This is the open-topped outer skin of a vineyard robot's turning torso; 20 a year. It keeps rain, dust and spray off an inner frame that carries all the arm loads. Sizes are from the turning axis and the fixed hull deck below, which it must clear as it turns. The frame's flat underside lies 9.6 mm up and takes four M4 screws from below, at x −40 and 36, y ±36. A 68 mm neck flange passes through the bottom. The roof's edge sits just above 160 mm up, reaching 300 ahead, 198 behind and 153 to each side. Arm roots, 44.5 mm across, leave both sides at x −46, 75 up. Two lenses look forward at y ±36, 151 up. M16 sockets sit on both sides at x 112, 40 up. Two M16 buttons sit on the tail, 96 up, at y 0 and −45. A tinted visor is screwed on over the lenses. A greased felt ring on the deck, 70 mm inside, 84 mm outside and 6 mm thick, rubs on the skin's bottom and closes the gap round the neck. A fairing with an O-ring, bonded to each side, closes the gap round the arm root.

Twenty half-metre skins a year won't pay for an injection tool, so I vacuum form this one in ASA, which stands sunlight. It is formed upside down over a raised tool. That asks for a shape that never narrows toward its rim, and each level here is at least as large as the one below.

The wall is 1.6 mm, enough for a skin that carries none of the arms' load. The bottom runs 5 mm above the deck, which allows for scatter in the formed wall. Screw heads would take nearly half of that gap, so each of the four screws sits in a cup 3 mm deep with 45 degree sides. The backs of the cups are also the seats for the frame.

All openings are drilled after forming: 70 mm for the neck, 50 mm for each arm root, 14 mm for the lenses, 16.5 mm for sockets and buttons, 4.5 mm in the cups, and 3.4 mm for five visor screws.

The part in CadQuery (millimetres):

```python
"""Torso tub. x runs forward and y to the left from the turning axis; z runs up from the ground, and the hull deck lies at z = 292."""

import math
import cadquery as cq

LIFT_X, LIFT_Z = -46, 367  # the arm roots: x from the turning axis, z from the ground
LEFT, RIGHT = 1, -1
SHELL_WALL, ROOF_WALL = 1.6, 1.7
TUB = ((297, 158, 118, 60, 94, 78, 34, 86, -166, -110), (314, 194, 144, 75, 116, 90, 36, 97, -174, -120), (343, 248, 178, 100, 142, 114, 40, 119, -184, -134),
       (381, 289, 199, 124, 165, 137, 44, 140, -192, -146), (408, 299, 202, 138, 171, 148, 46, 150, -196, -150), (431, 299, 202, 138, 171, 150, 46, 152, -197, -151),
       (452.5, 300, 203, 138, 172, 151, 46, 153, -198, -152))
ROOF_TOP = 469
NECK_HOLE, STUB_HOLE, LENS_HOLE, BUTTON_HOLE = 70, 50, 14, 16.5
DIMPLE_D, DIMPLE = 9, 3  # the floor and the depth of the cups that sink the screw heads between hull and tub
BAND_T = 1.9
VISOR = (153, 146.4, 66, 426, 461)
VISOR_SCREWS = [(0, 443), *[(way * 63, z) for way in (-1, 1) for z in (433, 448)]]
SOCKET_X, SOCKET_Z = 112, 332
STOP_Y, RESET_Y, STOP_Z = 0, -45, 388  # on the torso's tail, over the tyres and out of the arms' reach
CLEAR = {3: 3.4, 4: 4.5, 5: 5.5}
ROOF_POST = 50
CAMERA_Y = 36
CAMERA_RISE = 26
TUB_SCREWS = [(x, y) for x in (-40, 36) for y in (-36, 36)]
TRAY_TOP = ROOF_TOP - ROOF_WALL - ROOF_POST


def bore(point, way, diameter, depth):
    """A hole from point against way, to be subtracted."""
    return cq.Workplane(cq.Plane(origin=point, normal=way)).circle(diameter / 2).extrude(-depth)


def dimples(wall=0):
    """Cups with 45 degree sides, sunk into the tub's floor at its screws; wall: as far as their backs."""
    floor, depth = DIMPLE_D + 2 * wall * math.tan(math.pi / 8), DIMPLE + wall
    cup = cq.Solid.makeCone(floor / 2 + depth, floor / 2, depth)
    return cq.Workplane(origin=(0, 0, TUB[0][0])).pushPoints(TUB_SCREWS).eachpoint(lambda place: cup.moved(place))


def bow(tip, x, y, steps):
    """Points of the circular arc from (tip, 0) to (x, y)."""
    radius = (y * y + (tip - x) ** 2) / (2 * (tip - x))
    turn = math.asin(y / radius)
    return [(tip - radius * (1 - math.cos(turn * k / steps)), radius * math.sin(turn * k / steps)) for k in range(steps + 1)]


def plan(z, nose, fx, fy, cx, cy, corner, half, tail, rx):
    """The control polygon of one level: bonnet, corner, side, rear corner, tail, and back along the other side."""
    front, rear = cx - corner, rx + corner
    side = [(front + (rear - front) * share, half) for share in (0, 0.1, 0.28, 0.5, 0.72, 0.9, 1)]
    left = [*bow(nose, fx, fy, 8), ((fx + cx) / 2, (fy + cy) / 2), (cx, cy), *side, (rx, cy), *bow(tail, rx - (fx - cx), cy - min(cy - fy, 16), 5)[::-1]]
    return [cq.Vector(x, y, z) for x, y in left] + [cq.Vector(x, -y, z) for x, y in left[-2:0:-1]]


def faired(points, steps, closed):
    """Points on the cubic B-spline of a control polygon; an open one runs from its first point to its last."""
    p = [points[-1], *points, *points[:2]] if closed else [points[0] * 2 - points[1], *points, points[-1] * 2 - points[-2]]
    curve = [(a * (1 - t) ** 3 + b * (3 * t**3 - 6 * t * t + 4) + c * (-3 * t**3 + 3 * t * t + 3 * t + 1) + d * t**3) * (1 / 6)
             for a, b, c, d in zip(p, p[1:], p[2:], p[3:]) for t in (k / steps for k in range(steps))]
    return curve if closed else curve + [points[-1]]


def at_height(rib, z):
    k = min(max(sum(p.z <= z for p in rib), 1), len(rib) - 1)
    return rib[k - 1] + (rib[k] - rib[k - 1]) * ((z - rib[k - 1].z) / (rib[k].z - rib[k - 1].z))


def skin(rows, wall=0, low=0, high=0):
    """The smooth body through rows, or the room inside a wall; low and high move its flat bottom and top."""
    ribs = [faired(rib, 3, False) for rib in zip(*(faired(plan(*row), 2, True) for row in rows))]
    last = len(ribs[0]) - 1
    ribs = [[p - (ribs[(i + 1) % len(ribs)][k] - ribs[i - 1][k]).cross(rib[min(k + 1, last)] - rib[max(k - 1, 0)]).normalized() * wall
             for k, p in enumerate(rib)] for i, rib in enumerate(ribs)]
    ribs = [[at_height(rib, rows[0][0] + low), *rib[1:-1], at_height(rib, rows[-1][0] + high)] for rib in ribs]
    levels = [cq.Edge.makeSpline(list(level), periodic=True, parameters=list(range(len(ribs) + 1))) for level in zip(*ribs)]
    return cq.Solid.makeLoft([cq.Wire.assembleEdges([level]) for level in levels])


def on_skin(body, inside, way):
    """Where a ray from inside leaves a body, and the outward normal there."""
    start, way = cq.Vector(*inside), cq.Vector(*way)
    ray = cq.Edge.makeLine(start, start + way * 400).intersect(body)
    point = max((v.Center() for v in ray.Vertices()), key=lambda p: p.dot(way))
    side = cq.Workplane(obj=body).faces("not %PLANE").val()
    return point, side.normalAt(point)


def band_screws(sizes, screws):
    """On a band's outer face, in its shell's coordinates."""
    centre, radius, *_ = sizes
    places = []
    for angle, z in screws:
        way = cq.Vector(math.cos(math.radians(angle)), math.sin(math.radians(angle)), 0)
        places.append((cq.Vector(centre, 0, z) + way * (radius + BAND_T), way))
    return places


def tub_holes(body):
    """Places, diameter and depth of what is drilled after forming."""
    floor = TUB[0][0]
    screws = [((x, y, floor + DIMPLE - 1), (0, 0, -1)) for x, y in TUB_SCREWS]
    lenses = [((TUB[-1][1] + 2, y, TRAY_TOP + CAMERA_RISE), (1, 0, 0)) for y in (-CAMERA_Y, CAMERA_Y)]
    stubs = [((LIFT_X, side * 148, LIFT_Z), (0, side, 0)) for side in (LEFT, RIGHT)]
    seats = [on_skin(body, (SOCKET_X, 0, SOCKET_Z), (0, side, 0)) for side in (LEFT, RIGHT)]
    seats += [on_skin(body, (0, y, STOP_Z), (-1, 0, 0)) for y in (STOP_Y, RESET_Y)]
    return [([((0, 0, floor - 1), (0, 0, -1))], NECK_HOLE, 5), (screws, CLEAR[4], 5), (lenses, LENS_HOLE, 16), (stubs, STUB_HOLE, 34),
            ([(point + normal, normal) for point, normal in seats], BUTTON_HOLE, 5),
            (band_screws(VISOR, VISOR_SCREWS), CLEAR[3], 8)]


def tub_room(past=1):
    """past: how far it reaches beyond the rim."""
    return cq.Workplane(obj=skin(TUB, SHELL_WALL, SHELL_WALL, past)).cut(dimples(SHELL_WALL))


body = skin(TUB)
tub = cq.Workplane(obj=body).cut(tub_room()).cut(dimples())
for places, diameter, depth in tub_holes(body):
    for point, way in places:
        tub = tub.cut(bore(point, way, diameter, depth))

result = tub
```
